- One of two folding blades on a drone rotor that turns anticlockwise, seen from above.
- Datum: the blade's pivot, upright, 41 mm from the rotor's axis. Rotor radius: 620 mm.
- Pivot sleeve: 11.9 mm outside. Between the washers above and below, the blade has 16 mm of height.
- A 42 mm post stands on the rotor's axis. The blade must swing at least 88° each way past it.
- Each rotor gives 234 N at 2,480 rpm for 11.3 N m, and 420 N at 3,320 rpm for 20 N m.
- Spin alone holds the blade out.
- Moist air, sun, chemicals, stones; blades are replaced often and must be cheap.
- 1,200 a year of this hand.

Cheap replacement at 1,200 a year favours an injection mould over laid-up carbon. PA6-GF30 is tough but softens when moist, so twist decides the shape.

Pitch falls from 17° near the root to 7° at the tip, and the chord from 83 to 18 mm. Outboard, the thickest point lies about a fifth of the chord behind the leading edge. That brings weight forward and resists twisting away. I estimate stability to 4,200 rpm, still to be tested.

The root is 36 mm wide and fills the 16 mm height. At 3,320 rpm a blade of about 0.2 kg pulls 6.1 kN, or about 20 MPa beside the eye. The root clears the post by 2 mm when spread and swings 108° before touching it.

The thick shank would sink and cool slowly, so 3.2 mm flutes core it from below and leave ribs under a 4.4 mm skin. The eye is reamed to 12 mm after moulding, to bear on the sleeve over its full length. Edges are 1 mm blunt, so that they fill.

CAD program (build123d, mm):

```python
"""CCW blade."""

import math
from collections import namedtuple
from functools import cache
from build123d import *

PIVOT_X = 41
EYE_D = 12
PROP_R, BLADE_ROOT_T, BLADE_ROOT_R, BLADE_NECK = 620, 16, 18, 14
BLADE_ROWS = [(20, 16, -16, 0, 14.4, 1), (48, 19, -22, 9, 10, 0.9), (78, 25, -38, 15, 7.3, 0.8), (112, 29, -50, 17, 6.6, 0.8), (160, 29, -48, 16, 6.5, 0.8), (240, 26, -42, 13, 6.2, 1.1),
              (330, 23, -36, 11, 6.2, 1.7), (420, 20, -29, 9.5, 5.8, 2.2), (500, 16, -23, 8.5, 4.6, 2.2), (550, 12, -18, 7.5, 3.3, 2.2), (PROP_R - PIVOT_X, 4, -14, 7, 2, 2.2)]
BLADE_SKIN, FLUTE_W, FLUTE_PITCH, FLUTE_START, FLUTE_END = 4.4, 3.2, 8, 10.5, 96  # the thick shank is cored from below
BLADE_LAND = 1.0  # edges are blunt by this much
Bore = namedtuple("Bore", "at along d depth tap ream flat lead pitch", defaults=(0, False, False, 0, None))
PITCH = {3: 0.5, 4: 0.7, 5: 0.8, 6: 1.0, 8: 1.25, 24: 2.0}
DOWN = (0, 0, -1)


def sin(angle):
    return math.sin(math.radians(angle))


def cos(angle):
    return math.cos(math.radians(angle))


def rod(at, along, d, length, d_end=None):
    """A cylinder or cone that starts at a point."""
    plane = Plane(origin=at, z_dir=along)
    return Solid.make_cylinder(d / 2, length, plane) if d_end is None else Solid.make_cone(d / 2, d_end / 2, length, plane)


def drilled(bores):
    """Cuts holes with their drill points. A tapped one has its thread's diameter for the length "tap"."""
    for b in bores:
        r = (b.d - (b.pitch or PITCH[b.d]) if b.tap else b.d) / 2
        wall = [(b.d / 2, -0.01), (b.d / 2, b.tap), (r, b.tap)] if 0 < b.tap < b.depth else [(b.d / 2, -0.01)]
        r = wall[-1][0]
        if b.lead:
            wall[:1] = [(b.d / 2 + b.lead, -0.01), (b.d / 2, b.lead)]
        tip = 0 if b.flat else r * math.tan(math.radians(31))
        section = Wire.make_polygon([(x, 0, z) for x, z in [(0, -0.01), *wall, (r, b.depth), (0, b.depth + tip)]])
        add(Plane(origin=b.at, z_dir=b.along) * Solid.revolve(Face(section), 360, Axis.Z), mode=Mode.SUBTRACT)


def prism(face, z0, z1, draft=0):
    """A flat outline raised from z0 to z1, narrowing toward z1 by its draft."""
    face = Pos(0, 0, z0) * face
    face = face if face.normal_at().Z * (z1 - z0) > 0 else -face
    return Solid.extrude_taper(face, (0, 0, z1 - z0), draft) if draft else Solid.extrude(face, (0, 0, z1 - z0))


def stud(x, y, z0, z1, d, draft=1.0):
    """An upright boss or cored hole of diameter d at z1, which widens toward z0."""
    return rod((x, y, z0), (0, 0, z1 - z0), d + 2 * abs(z1 - z0) * math.tan(math.radians(draft)), abs(z1 - z0), d)


def chord_z(y, pitch):
    return y * math.tan(math.radians(pitch))


def blade_section(x, lead, trail, pitch, thick, fall):
    """A cambered section with blunt edges, pitched about the pivot's line."""
    def shape(f):
        return math.sqrt(f) * (1 - f) ** fall

    def spot(f, side):
        y = lead + (trail - lead) * f
        camber = 0.12 * (lead - trail) * f * (1 - f) * min(pitch / 10, 1)
        half = BLADE_LAND / 2 + (thick - BLADE_LAND) / 2 * shape(f) / shape(1 / (1 + 2 * fall))
        return Vector(x, y, chord_z(y, pitch) + camber + side * half)

    steps = (0, 0.03, 0.12, 0.3, 0.55, 0.8, 1)
    faces = [Edge.make_spline([spot(f, side) for f in steps], parameters=[f ** 0.7 for f in steps]) for side in (1, -1)]
    return Wire([faces[0], Edge.make_line(spot(1, 1), spot(1, -1)), faces[1], Edge.make_line(spot(0, -1), spot(0, 1))])


@cache
def blade_moulding():
    """Its twist is estimated to be stable to 4,200 rpm, even in moist nylon; this is still to be tested. The flutes run along the pull and leave ribs."""
    aerofoil, r = Solid.make_loft([blade_section(*row) for row in BLADE_ROWS]), 1.5 * FLUTE_PITCH
    with BuildSketch(mode=Mode.PRIVATE) as flutes:
        with Locations(((FLUTE_START + FLUTE_END) / 2, 0)), GridLocations(0, FLUTE_PITCH, 1, 4):
            SlotCenterToCenter(FLUTE_END - FLUTE_START, FLUTE_W)
        SlotArc(Edge.make_three_point_arc((r * cos(60), r * sin(60)), (-r, 0), (r * cos(60), -r * sin(60))), FLUTE_W)
    with BuildPart() as blade:
        with BuildSketch():
            with Locations((BLADE_NECK / 2, 0)):
                SlotCenterToCenter(BLADE_NECK, 2 * BLADE_ROOT_R)
        extrude(amount=BLADE_ROOT_T / 2, both=True, taper=1.5)
        fillet([edge for k in (0, -1) for edge in blade.edges().group_by(Axis.Z)[k]], 1.5)
        add(aerofoil)
        under_skin = Pos(0, 0, -BLADE_SKIN) * blade.part
        add([prism(face, -BLADE_ROOT_T / 2 - 2, BLADE_ROOT_T / 2, 0.6) & under_skin for face in flutes.faces()], mode=Mode.SUBTRACT)
        add([stud(0, 0, k * BLADE_ROOT_T, 0, EYE_D - 0.6, 0.6) for k in (-1, 1)], mode=Mode.SUBTRACT)
    return blade.part


BLADE_EYE = Bore((0, 0, BLADE_ROOT_T / 2), DOWN, EYE_D, BLADE_ROOT_T + 2, ream=True, lead=0.5)


@cache
def make_ccw_blade():
    """The eye is reamed, so that it bears on the sleeve over its whole length."""
    moulding = blade_moulding()
    with BuildPart() as blade:
        add(moulding)
        drilled([BLADE_EYE])
    return blade.part


result = make_ccw_blade()
```
